Closes the gear train of a wing servo and carries two of its mounts. Datum: centre of the lower seat, z up, millimetres.
- Body below: 30 x 10 outline, R1.5; spigot 29.32 x 9.32, 0.8 high.
- Bearing 8 x 2 at x = -8.4, top face at z = 6.7; a 5 shaft leaves upwards.
- Pins 0.99 at x = 7.225 and 2.425, 1.19 at x = -2.7; tops at z = 7.2.
- Gears, diameter and top: 8.79 to 2.4 at the shaft; 7.43 to 3.9 at -2.7; 7.84 to 6.0 at 2.425; at 7.225, 7.84 to 1.9, then 4.4 to 3.6, then 2.54 to 6.0.
- The three pinned gears run up against the cover, with 0.05 play.
- Four M1.6 screws at (±13.5, ±3.5), heads 2.8 x 0.85 seated at z = 6.7.
- Frame screws M2.5 across the thickness at x = ±18, z = 4; pads at y = -0.9.
- The arm turns above z = 8.3.
- Loads at stall: 136 N on the bearing, 58 N at one frame screw.
- Closed wing, dust; 10,000 a year.

The gears nearly fill the 10 mm width, so the walls must be thin and still hold the bearing and pins in line. I mill the cover from 6061-T6 and cut the seat, rebate and pin holes in one set-up.

The main gear room is 8.4 mm wide and leaves 0.8 mm walls. It opens to 9.1 mm round the largest wheel, leaving 0.45 mm. Only the tall gears get a deeper room, to z = 6.05, which leaves metal round the bearing. The bearing has a 7.99 mm press seat with 1 mm of wall beside it. Pin holes are reamed to 1.0 and 1.2 mm, so the cover slides off the pins. A small boss at x = -2.7 comes down to z = 3.95 to limit that gear's play.

The top is at z = 8, and corner recesses 1.3 mm deep sink the screw heads. The lugs are 1.8 mm thick and the full 8 mm high. The 58 N at a screw gives 58 x 3 / (8 x 1.8² / 6) = 40 MPa at the root.

The part in CadQuery (millimetres):

```python
"""Gear cover. z = 0 is the face that sits on the middle body."""

import cadquery as cq

CASE_L, CASE_W, CASE_R = 30, 10, 1.5
FOOT_H, CUP_H, MIDDLE_H, COVER_H = 6.4, 12.6, 9, 8
Z_CUP = FOOT_H
Z_MIDDLE = Z_CUP + CUP_H
Z_COVER = Z_MIDDLE + MIDDLE_H
Z_TOP = Z_COVER + COVER_H
EDGE, LONG_EDGE, HOLE_EDGE = 0.2, 0.4, 0.15  # bright chamfers on the case, along the cover's top and at its holes
LEAD_IN, SMALL_LEAD_IN = 0.3, 0.15  # at seats and journals; where a fit is short or a wall thin
LIP_EDGE = 0.1
SPIGOT_IN = 0.34
SPIGOT_PLAY = 0.03
REBATE_H = 0.9
ROOM_W = 8.4  # inside cover and cup
LUG_T, LUG_SPAN, LUG_PITCH, LUG_HOLE, LUG_R, LUG_ROOT = 1.8, 42, 36, 3, 2, 0.8
LUG_STUB = 35  # the chamfer under the lugs runs out here, short of the case
SCREW_DX, SCREW_DY, SCREW_HOLE = 27, 7, 1.7
NOOK_R, NOOK_H = 1.8, 1.3  # corner recesses for the heads
SCREWS = [(i * SCREW_DX / 2, j * SCREW_DY / 2) for i in (-1, 1) for j in (-1, 1)]
# gears: module, teeth
SMALL_PINION, WHEEL_2 = (0.2, 10), (0.2, 38)
PINION_3, WHEEL_4 = (0.25, 13), (0.25, 28)
PINION_4, OUTPUT_WHEEL = (0.3, 10), (0.3, 28)


def centres(pinion, wheel):
    module, teeth = pinion
    return module * (teeth + wheel[1]) / 2


X_OUT = -CASE_L / 2 + 6.6
X_C = X_OUT + centres(PINION_4, OUTPUT_WHEEL)
X_B = X_C + centres(PINION_3, WHEEL_4)
X_A = X_B + centres(SMALL_PINION, WHEEL_2)  # the motor stands under pin A
END_PLAY = 0.05
PIN_BORE, PIN_C_BORE, PIN_END = 1, 1.2, 0.1  # the pins are 0.01 smaller than these reamed bores
Z_PINS, Z_GEARS = Z_TOP - 0.8, Z_TOP - 2  # the pins' upper ends; top of gears 2 and 3
WHEEL_4_T = 1
STUB_PROUD = 0.1
Z_GEAR_4 = Z_COVER + END_PLAY  # it reaches down over the output wheel's whole width
Z_OUTPUT_WHEEL = Z_COVER + 0.2
OUTPUT_WHEEL_T = 2.2
UNDER_WHEEL_4, OVER_WHEEL_4 = 0.4, 0.3
Z_WHEEL_4 = Z_OUTPUT_WHEEL + OUTPUT_WHEEL_T + UNDER_WHEEL_4
PINION_4_L = Z_WHEEL_4 + WHEEL_4_T + STUB_PROUD - Z_GEAR_4
# pins: x, bore, head
PIN_A = (X_A, PIN_BORE, Z_GEARS + END_PLAY)
PIN_B = (X_B, PIN_BORE, Z_GEARS + END_PLAY)
PIN_C = (X_C, PIN_C_BORE, Z_GEAR_4 + PINION_4_L + END_PLAY)
PINS = [PIN_A, PIN_B, PIN_C]
REAM_STOCK = 0.1
COVER_CHIP_ROOM = 0.3
BEARING_W = 2
SEAT_D = 7.99
SHOULDER_D = 7
COLLAR_T = 0.5
Z_COLLAR, END_FLOAT = Z_WHEEL_4 + WHEEL_4_T + OVER_WHEEL_4 + COLLAR_T, 0.1  # the float keeps the case screws from loading the balls
Z_UPPER_BEARING = Z_COLLAR + END_FLOAT
SHAFT_HOLE, SHAFT_LIP = 5.2, 0.9
GEAR_ROOM_D, GEAR_ROOM_H, PINION_ROOM_D, THRUST_BOSS_D = 9.1, 4.2, 4.4, 2.4
UP = (True, True, False)


def countersink(d, size, mouth, inward):
    """A 90 degree lead-in for a hole of diameter d, from the centre of its mouth inward."""
    return cq.Solid.makeCone(d / 2 + size, d / 4, d / 4 + size, cq.Vector(*mouth), cq.Vector(*inward))


boss, bearing, pins = PIN_C[2] - Z_COVER, Z_UPPER_BEARING + BEARING_W - Z_COVER, Z_PINS + END_PLAY - Z_COVER
lugs = (
    cq.Workplane("XY")
    .box(LUG_SPAN, LUG_T, COVER_H, centered=UP)
    .edges("|Y")
    .fillet(LUG_R)
    .faces("|Y")
    .edges()
    .chamfer(EDGE)
)
nooks = (
    cq.Workplane("XY", origin=(0, 0, COVER_H - NOOK_H))
    .rarray(SCREW_DX + 2 * NOOK_R, SCREW_DY + 2 * NOOK_R, 2, 2)
    .rect(4 * NOOK_R, 4 * NOOK_R)
    .extrude(NOOK_H)
    .edges("|Z")
    .fillet(NOOK_R)
)
long_edges = (
    cq.Workplane("YZ")
    .pushPoints([(-CASE_W / 2, COVER_H), (CASE_W / 2, COVER_H)])
    .polygon(4, 2 * LONG_EDGE)
    .extrude(SCREW_DX / 2, both=True)
)
# the corners under the screw heads are chamfered too
corners = (
    cq.Workplane("XZ", origin=(SCREW_DX / 2, SCREW_DY / 2, COVER_H - NOOK_H))
    .polyline([(CASE_R - HOLE_EDGE, 0), (CASE_R + HOLE_EDGE, -2 * HOLE_EDGE), (CASE_R + HOLE_EDGE, 0)])
    .close()
    .revolve(90, (0, 0, 0), (0, 1, 0))
    .mirror("YZ", (0, 0, 0), union=True)
    .mirror("XZ", (0, 0, 0), union=True)
)
lug_holes = (
    cq.Workplane("XZ")
    .pushPoints([(-LUG_PITCH / 2, COVER_H / 2), (LUG_PITCH / 2, COVER_H / 2)])
    .circle(LUG_HOLE / 2)
    .extrude(LUG_T, both=True)
)
cover = (
    cq.Workplane("XY")
    .box(CASE_L, CASE_W, COVER_H, centered=UP)
    .edges("|Z")
    .fillet(CASE_R)
    .union(cq.Workplane("XY").box(LUG_STUB, LUG_T, COVER_H, centered=UP))
    .edges("|Z")
    .filter(lambda e: abs(abs(e.Center().x) - CASE_L / 2) < 0.01 and abs(e.Center().y) < LUG_T)
    .fillet(LUG_ROOT)
    .cut(nooks)
    .faces(">Z")
    .edges()
    .chamfer(EDGE)
    .cut(long_edges)
    .cut(corners)
    .union(lugs)
    .cut(lug_holes)
)
for i in (-1, 1):
    for j in (-1, 1):
        cover = cover.cut(countersink(LUG_HOLE, HOLE_EDGE, (i * LUG_PITCH / 2, j * LUG_T / 2, COVER_H / 2), (0, -j, 0)))

# rebate, gear rooms, bearing seat and pin holes
rebate = (
    cq.Workplane("XY")
    .box(CASE_L - 2 * (SPIGOT_IN - SPIGOT_PLAY), CASE_W - 2 * (SPIGOT_IN - SPIGOT_PLAY), REBATE_H, centered=UP)
    .edges("|Z")
    .fillet(CASE_R - SPIGOT_IN + SPIGOT_PLAY)
)
inside_x, inside_y = CASE_L / 2 - EDGE, CASE_W / 2 - EDGE
cover = (
    cover.cut(rebate)
    .faces("<Z")
    .edges(cq.selectors.BoxSelector((-inside_x, -inside_y, -1), (inside_x, inside_y, 1), boundingbox=True))
    .chamfer(LIP_EDGE)
)
cover = (
    cover.pushPoints([((X_OUT + X_A) / 2, 0)])
    .slot2D(X_A - X_OUT + ROOM_W, ROOM_W)
    .cutBlind(GEAR_ROOM_H)
    .pushPoints([(X_OUT, 0)])
    .circle(GEAR_ROOM_D / 2)
    .cutBlind(GEAR_ROOM_H)
    .union(cq.Workplane("XY", origin=(X_C, 0, boss)).circle(THRUST_BOSS_D / 2).extrude(GEAR_ROOM_H - boss))
    .pushPoints([(X_B, 0)])
    .circle(ROOM_W / 2)
    .cutBlind(Z_GEARS + END_PLAY - Z_COVER)
    .pushPoints([((X_B + X_A) / 2, 0)])
    .slot2D(X_A - X_B + PINION_ROOM_D, PINION_ROOM_D)
    .cutBlind(Z_GEARS + END_PLAY - Z_COVER)
    .pushPoints([(X_OUT, 0)])
    .circle(SEAT_D / 2)
    .cutBlind(bearing)
    .pushPoints([(X_OUT, 0)])
    .circle(SHOULDER_D / 2)
    .cutBlind(COVER_H - SHAFT_LIP)
    .cut(countersink(SEAT_D, LEAD_IN, (X_OUT, 0, GEAR_ROOM_H), (0, 0, 1)))
)
for x, bore, head in PINS:
    cover = (
        cover.pushPoints([(x, 0)])
        .circle(bore / 2)
        .cutBlind(pins)
        .pushPoints([(x, 0)])
        .circle((bore - REAM_STOCK) / 2)
        .cutBlind(pins + COVER_CHIP_ROOM)
        .cut(countersink(bore, SMALL_LEAD_IN, (x, 0, head - Z_COVER), (0, 0, 1)))
    )
cover = (
    cover.copyWorkplane(cq.Workplane("XY", origin=(0, 0, COVER_H)))
    .pushPoints([(X_OUT, 0)])
    .cskHole(SHAFT_HOLE, SHAFT_HOLE + 2 * HOLE_EDGE, 90, depth=2 * SHAFT_LIP)
    .copyWorkplane(cq.Workplane("XY", origin=(0, 0, COVER_H - NOOK_H)))
    .pushPoints(SCREWS)
    .cskHole(SCREW_HOLE, SCREW_HOLE + 2 * PIN_END, 90, depth=COVER_H)
)

result = cover
```
